Close the aft end of an ROV's camera hull against 3.0 MPa of sea water, and hold the hull to a flat bulkhead behind it.

Datum: hull axis, seen from astern, y to the right, z up.
- Hull tube: ends 15 mm ahead of the bulkhead; 200 mm outside; bore 190 mm for the first 10.5 mm, then 188 mm from 13 to 31 mm deep. Four M4 countersunk screws enter on the diagonals, 7 mm from its end.
- Bulkhead: M5 screws on the diagonals at 70 mm radius, reaching 10 mm into this part.
- Three fittings with 7/16-20 UNF stems and O-rings under their heads, at (66, 0), (-66, 0) and (0, -68). The one at (66, 0) connects the hull to earth and to the vehicle's anodes through its thread.
- Inside, four M4 posts at (±34, ±30) carry the control board and camera.

No screw hole may open a path into the hull. 30 a year.

I turn the cap from 6061-T6 bar, with spigot and seal grooves in one chucking so that they run true, and hard anodise it with all threads masked. Left bare, they carry the earth from its fitting to the cap, and on through the M4 screws to the tube.

The end is a flat plate 18 mm thick over an 82 mm radius. Taken as simply supported, it sees 1.24 x 3.0 x (82/18)² = 77 MPa at the middle, and about 120 MPa at the edges of the ports. Yield is 240 MPa. The thickness also lets the M5 holes from outside and the M4 post holes from inside end blind.

The spigot is 30 mm long with 0.06 mm of radial play. It carries two grooves for 3.5 mm O-rings, 4.8 mm wide and 2.69 mm deep, which leaves the cords 2.75 mm between root and tube. Its first 10 mm is a larger land for the radial M4 threads, ahead of the seals. The spigot's root is thicker than its 7 mm end, so these threads are blind too.

CAD program (build123d, mm):

```python
"""Camera hull cap.

Drawn with its bulkhead face on z = 0 and z forward along the hull axis. x is the brief's -y, and y is the brief's z.
"""

from collections import namedtuple
from math import cos, radians, sin
from build123d import *

Hull = namedtuple("Hull", "r wall bore inner flange plate length")  # bore: radius at the seals
CAMERA_HULL = Hull(100, 6, 94, 82, 15, 18, 120)
SPIGOT_L, SPIGOT_WALL, SPIGOT_PLAY, HULL_SCREW_AT = 30, 7, 0.06, 7
MOUTH_STEP = 1
MOUTH_L = 10.5
GROOVE_W = 4.8
GROOVE_DEPTH = 2.75
GROOVES_AT = (14, 21.5)
DIAGONALS = (45, 135, 225, 315)
CAMERA_CAP_SCREW_R = 70
CAMERA_PORTS = {"link": (66, 0), "vent": (-66, 0), "depth": (0, -68)}  # y and z from the axis
PORT_THREAD = 11.11
RACK_POSTS = [(y, z) for y in (-34, 34) for z in (-30, 30)]
THREADS = {3: (0.5, 2.5, 3.4), 4: (0.7, 3.3, 4.5), 5: (0.8, 4.2, 5.5), 6: (1, 5, 6.6), PORT_THREAD: (1.27, 9.9, 12)}
Bore = namedtuple("Bore", "at along d depth tap thread sink ream through", defaults=(0, 0, 0, False, False))
UP, DOWN = (0, 0, 1), (0, 0, -1)


def polar(r, angle):
    return r * cos(radians(angle)), r * sin(radians(angle))


def radial(r, angle, z):
    """A point on a round face, and the way in toward the axis."""
    return (*polar(r, angle), z), (*polar(-1, angle), 0)


def tapped(at, along, size, thread, through=False):
    pitch, drill, _ = THREADS[size]
    thread += 2.5 * pitch * through
    return Bore(at, along, drill, thread + 2 * pitch, size, thread, through=through)


def cutters(bores):
    """What drill, tap and countersink take away."""
    solids = []
    for b in bores:
        r = (b.tap or b.d) / 2
        mouth = [(b.sink / 2, 0), (r, b.sink / 2 - r)] if b.sink else [(r, 0)]
        thread = [(r, b.thread), (b.d / 2, b.thread)] if b.tap else []
        point = [(b.d / 2, b.depth), (0, b.depth + 0.3 * b.d)]
        with BuildPart() as cutter:
            revolve(half_section([(0, 0), *mouth, *thread, *point]), Axis.Z)
        solids.append(Plane(b.at, z_dir=b.along) * cutter.solid())
    return solids


def chamfered(points):
    """The corners of a closed outline; a third number is the chamfer at that corner."""
    out = []
    for before, corner, after in zip([points[-1], *points], points, [*points[1:], points[0]]):
        here = Vector(corner[:2])
        ends = [here + (Vector(p[:2]) - here).normalized() * corner[2] for p in (before, after)] if len(corner) > 2 else [here]
        out += [(p.X, p.Y) for p in ends]
    return out


def outline(points, plane=Plane.XY):
    """A closed outline; a third number is the radius at that corner."""
    turn = sum(a[0] * b[1] - b[0] * a[1] for a, b in zip(points, [*points[1:], points[0]]))
    with BuildSketch(plane) as sketch:
        Polygon(*[p[:2] for p in points[::1 if turn > 0 else -1]], align=None)
        for x, y, *radius in points:
            if any(radius):
                fillet(sketch.vertices().sort_by_distance((x, y))[0], radius[0])
    return sketch.sketch


def half_section(profile, grooves=()):
    """Half the section of a turned piece: corners (r, z, chamfer) and grooves (root r, mouth r, from, to)."""
    with BuildSketch(Plane.XZ) as sketch:
        add(outline(chamfered(profile)))
        for root, mouth, start, end in grooves:
            with Locations(((root + mouth) / 2, (start + end) / 2)):
                Rectangle(abs(mouth - root), end - start, mode=Mode.SUBTRACT)
    return sketch.sketch


def spigot(hull, z):
    """From the shoulder at z, over the screws' land, the seals' land and the lead-in, to the bore."""
    r, step, end, thin = hull.bore - SPIGOT_PLAY, z + MOUTH_L - 0.5, z + SPIGOT_L, hull.bore - SPIGOT_WALL
    return [(hull.r, z, 0.5), (r + MOUTH_STEP, z), (r + MOUTH_STEP, step), (r, step + MOUTH_STEP), (r, end - 2), (r - 0.7, end), (thin, end, 0.5),
            (thin, step + 6), (hull.inner, step + 1)]


def ring_grooves(hull, z):
    return [(hull.bore - GROOVE_DEPTH, hull.bore, z + at, z + at + GROOVE_W) for at in GROOVES_AT]


def spigot_bores(hull, z):
    return [tapped(*radial(hull.bore + MOUTH_STEP, a, z + HULL_SCREW_AT), 4, 14.2 - hull.wall) for a in DIAGONALS]


def port(x, y, plate_t):
    return tapped((x, y, 0), UP, PORT_THREAD, plate_t, True)


def cap_profile(hull):
    return [(0, 0), (hull.r, 0, 1), *spigot(hull, hull.flange), (hull.inner, hull.plate, 2), (0, hull.plate)]


def mount_bores(r, angles):
    return [tapped((*polar(r, a), 0), UP, 5, 11.3) for a in angles]


CAMERA_CAP_BORES = [*mount_bores(CAMERA_CAP_SCREW_R, DIAGONALS), *[port(-y, z, CAMERA_HULL.plate) for y, z in CAMERA_PORTS.values()],
                    *[tapped((y, z, CAMERA_HULL.plate), DOWN, 4, 10) for y, z in RACK_POSTS], *spigot_bores(CAMERA_HULL, CAMERA_HULL.flange)]
profile = cap_profile(CAMERA_HULL)
grooves = ring_grooves(CAMERA_HULL, CAMERA_HULL.flange)
bores = CAMERA_CAP_BORES

with BuildPart() as part:
    revolve(half_section(profile, grooves), Axis.Z)
    if bores:
        add(cutters(bores), mode=Mode.SUBTRACT)

result = part.part
```
